Floor plate of a bench instrument, 200 a year, wet with salt buffer and disinfectant. Datum (x,y): front left corner, x right, y back, in mm. The housing above is 248 wide and 298 deep.

Walls stand on it, held by M4 screws from below and 4 mm dowels: front, y=10, screws x=40/124/208, dowels x=70/178; sides, x=12/236, screws y=50/160/260, dowels y=80/220. Feet: M3 below, x=20/228, y=20/284.

On top: two 9 mm rails, 80 long in y, centred (55,65) and (200,65), M3 at ±30, soles 1 below the walls' feet, square to the front dowels. Motor bracket, 70 N: M4 (120/182,134), 4 mm pins y=126. Stop pin: 6 mm, (178,40). Sensor: M3 (85,90.5/101.5). Sheet parts: M4 (110/138,37), (40/205,147/183), (40/124/208,259).

A partition at y=247 keeps mains behind it; a burst hose in front gives 40 ml/s. Both sides must drain.

Salt and disinfectant rule out bare steel, and nearly every feature is a hole or groove that must lie true to others. I mill the base from PVC plate, 248 x 298 x 16 mm.

The rails lie in grooves 9.05 mm wide and 1 mm deep, cut in one set-up with the dowel holes, so the rails are square to the front wall without adjustment. Threads in PVC are long: 11 mm for M4, 9 mm for M3. The wall screws' heads sink 5 mm into the underside.

Three pockets, 10 mm deep from below, take out about 0.37 kg and leave a 6 mm floor. They stop short of every thread and pin.

Three slots of 40 x 8 mm drain the front. Over their combined rim of about 270 mm, 40 ml/s stands some 2 mm deep. An 8 mm hole drains the mains side.

CAD program (CadQuery, mm):

```python
"""Base."""

import cadquery as cq

PITCH = {3: 0.5, 4: 0.7, 6: 1, 10: 1, 12: 1}  # ISO 261; M10 and M12 are fine
CLEAR = {3: 3.4, 4: 4.5}  # ISO 273, medium
COUNTERBORE = {3: 6.5, 4: 8}
DRILL_POINT = 0.3  # length of a 118 degree point, in diameters
LEAD_IN = 0.5
RAIL_WIDE = 9
GUIDE_HIGH = 10
RAIL_SUNK, BLOCK_SUNK, GUIDE_PLAY, SEAT_LEAD_IN = 1, 1.5, 0.05, 0.3  # rails and blocks lie between milled shoulders, so that no axis is set by the play of its screws
RAIL_GROOVE = RAIL_WIDE + GUIDE_PLAY
SENSOR_HOLES = 11
WIDTH = 248
DEPTH = 298
FOOT_H, BASE_T = 6, 16
DECK = FOOT_H + BASE_T
WALL_T = 20
SIDE_T, SIDE_INSET = 10, 7
SIDE_X = (SIDE_INSET + SIDE_T / 2, WIDTH - SIDE_INSET - SIDE_T / 2)
WALL_SCREW_X, WALL_DOWEL_X = (40, 124, 208), (70, 178)
SIDE_SCREW_Y, SIDE_DOWEL_Y = (50, 160, 260), (80, 220)
DOWEL_D, DOWEL_L, DOWEL_OUT = 4, 12, 5
DOWEL_PRESS_DEEP = DOWEL_L - DOWEL_OUT + 1
BASE_BORE_DEEP = 5
BASE_POCKETS, BASE_POCKET_DEEP = [(96, 189, 47, 119), (48, 197, 140, 251), (32, 176, 266, 288)], 10
DRAIN, DRAIN_X, DRAIN_Y = (40, 8), (75, 123, 171), 236  # slots before the splash wall: the 40 ml a second of a burst hose stand 2 deep
MAINS_DRAIN, MAINS_DRAIN_D = (186, 280), 8  # under the supply
FEET = [(x, y) for x in (20, WIDTH - 20) for y in (20, DEPTH - 14)]
ANGLE_FOOT = [(110, 37), (138, 37)]
SPLASH_Y = 247
SPLASH_SCREWS = [(x, SPLASH_Y + 12) for x in WALL_SCREW_X]
STOP_PIN = (178, 40)
STOP_PIN_D = 6
STOP_PIN_L = 24
SHORT_RAIL, SHORT_RAIL_SCREWS = 80, (-30, 30)
INDEX_RAIL_X, INDEX_RAIL_Y, INDEX_RAIL_Z = (55, 200), 65, DECK - RAIL_SUNK
GROOVE_RUN_OUT = 4
SLIDE_Z = INDEX_RAIL_Z + GUIDE_HIGH - BLOCK_SUNK
SLIDE_T = 6
SLIDE_TOP = SLIDE_Z + SLIDE_T
TOWER_T = 12
INDEX_SCREW_X = 151
INDEX_MOTOR_Y = 140
INDEX_BRACKET_SCREW_X = (-31, 31)
INDEX_BRACKET_Y = INDEX_MOTOR_Y - TOWER_T
INDEX_MAGNET, INDEX_SENSOR_Y = (85, 77), 96  # the magnet moves with what rides on the rails; only its x is used here, for the sensor's screws
VALVE_LEGS = (50, 195)
VALVE_FEET = [(x, y) for x in (VALVE_LEGS[0] - 10, VALVE_LEGS[1] + 10) for y in (147, 183)]


def turned(*profile):
    """A solid of revolution about z from (radius, z) corners."""
    return cq.Workplane("XZ").polyline(profile).close().revolve(360, (0, 0, 0), (0, 1, 0))


def seat(d, depth):
    """A drilled or reamed hole with a lead-in, for a pin, magnet or pilot."""
    return turned((0, 0), (d / 2 + LEAD_IN, 0), (d / 2, -LEAD_IN), (d / 2, -depth), (0, -depth - DRILL_POINT * d))


def tap_drill(d, depth):
    """Diameter and depth of the hole under a blind thread."""
    return round(d - PITCH[d], 2), depth + 3 * PITCH[d]


def tapped(d, depth):
    """A blind thread at its major diameter, and the drilled hole below it."""
    core, deep = tap_drill(d, depth)
    return turned((0, 0), (d / 2, 0), (d / 2, -depth), (core / 2, -depth), (core / 2, -deep), (0, -deep - DRILL_POINT * core))


def placed(tool, spots, z):
    """Copies of a tool at spots on the level z."""
    shape = tool.val()
    return cq.Workplane("XY", origin=(0, 0, z)).pushPoints(spots).eachpoint(lambda loc: shape.moved(loc), True)


THREAD_DEEP = {3: 9, 4: 16}  # blind threads in PVC; this plate's M4 threads take the 11 below instead
BRACKET_FOOT_THREAD = 11
BASE_SCREWS = [(x, WALL_T / 2) for x in WALL_SCREW_X] + [(x, y) for x in SIDE_X for y in SIDE_SCREW_Y]
BASE_DOWELS = [(x, WALL_T / 2) for x in WALL_DOWEL_X] + [(x, y) for x in SIDE_X for y in SIDE_DOWEL_Y]
INDEX_RAIL_SCREWS = [(x, INDEX_RAIL_Y + y) for x in INDEX_RAIL_X for y in SHORT_RAIL_SCREWS]
INDEX_SENSOR_SCREWS = [(INDEX_MAGNET[0], INDEX_SENSOR_Y + a * SENSOR_HOLES / 2) for a in (-1, 1)]
INDEX_BRACKET_SPOTS = [(INDEX_SCREW_X + x, INDEX_BRACKET_Y + TOWER_T / 2) for x in INDEX_BRACKET_SCREW_X]
INDEX_BRACKET_PINS = [(INDEX_SCREW_X + x, INDEX_BRACKET_Y - DOWEL_D / 2) for x in INDEX_BRACKET_SCREW_X]
BASE_GROOVES = (
    cq.Sketch()
    .push([(x, INDEX_RAIL_Y) for x in INDEX_RAIL_X])
    .rect(RAIL_GROOVE, SHORT_RAIL + 2 * GROOVE_RUN_OUT)
    .reset()
    .vertices()
    .fillet(3.5)
)
BASE_FOOT_THREADS = ANGLE_FOOT + INDEX_BRACKET_SPOTS + VALVE_FEET + SPLASH_SCREWS
STOP_PIN_DEEP = DECK + STOP_PIN_L - SLIDE_TOP

base = cq.Workplane("XY").box(WIDTH, DEPTH, BASE_T, centered=False).edges("|Z").fillet(2)
for x0, x1, y0, y1 in BASE_POCKETS:
    hollow = cq.Workplane("XY", origin=(x0, y0, 0)).box(x1 - x0, y1 - y0, BASE_POCKET_DEEP, centered=False)
    base = base.cut(hollow.edges("|Z").fillet(8))

# screws from below, with sunk heads
screws = cq.Workplane("XY").pushPoints(BASE_SCREWS)
base = base.cut(screws.circle(CLEAR[4] / 2).extrude(BASE_T))
base = base.cut(screws.circle(COUNTERBORE[4] / 2).extrude(BASE_BORE_DEEP))
foot_thread = tapped(3, THREAD_DEEP[3]).rotate((0, 0, 0), (1, 0, 0), 180)
base = base.cut(placed(foot_thread, FEET, 0))

base = base.cut(placed(seat(DOWEL_D, DOWEL_PRESS_DEEP), BASE_DOWELS + INDEX_BRACKET_PINS, BASE_T))

# rail grooves with a lead-in
base = base.cut(cq.Workplane("XY", origin=(0, 0, BASE_T - RAIL_SUNK)).placeSketch(BASE_GROOVES).extrude(RAIL_SUNK))
base = base.cut(
    cq.Workplane("XY", origin=(0, 0, BASE_T - SEAT_LEAD_IN)).placeSketch(BASE_GROOVES).extrude(SEAT_LEAD_IN, taper=-45)
)

base = base.cut(placed(tapped(3, THREAD_DEEP[3]), INDEX_RAIL_SCREWS, BASE_T - RAIL_SUNK))
base = base.cut(placed(tapped(3, THREAD_DEEP[3]), INDEX_SENSOR_SCREWS, BASE_T))
base = base.cut(placed(tapped(4, BRACKET_FOOT_THREAD), BASE_FOOT_THREADS, BASE_T))
base = base.cut(placed(seat(STOP_PIN_D, STOP_PIN_DEEP), [STOP_PIN], BASE_T))

drains = cq.Workplane("XY").pushPoints([(x, DRAIN_Y) for x in DRAIN_X]).rect(*DRAIN).extrude(BASE_T)
base = base.cut(drains.edges("|Z").fillet(3.5))
base = base.cut(cq.Workplane("XY").pushPoints([MAINS_DRAIN]).circle(MAINS_DRAIN_D / 2).extrude(BASE_T))

result = base
```
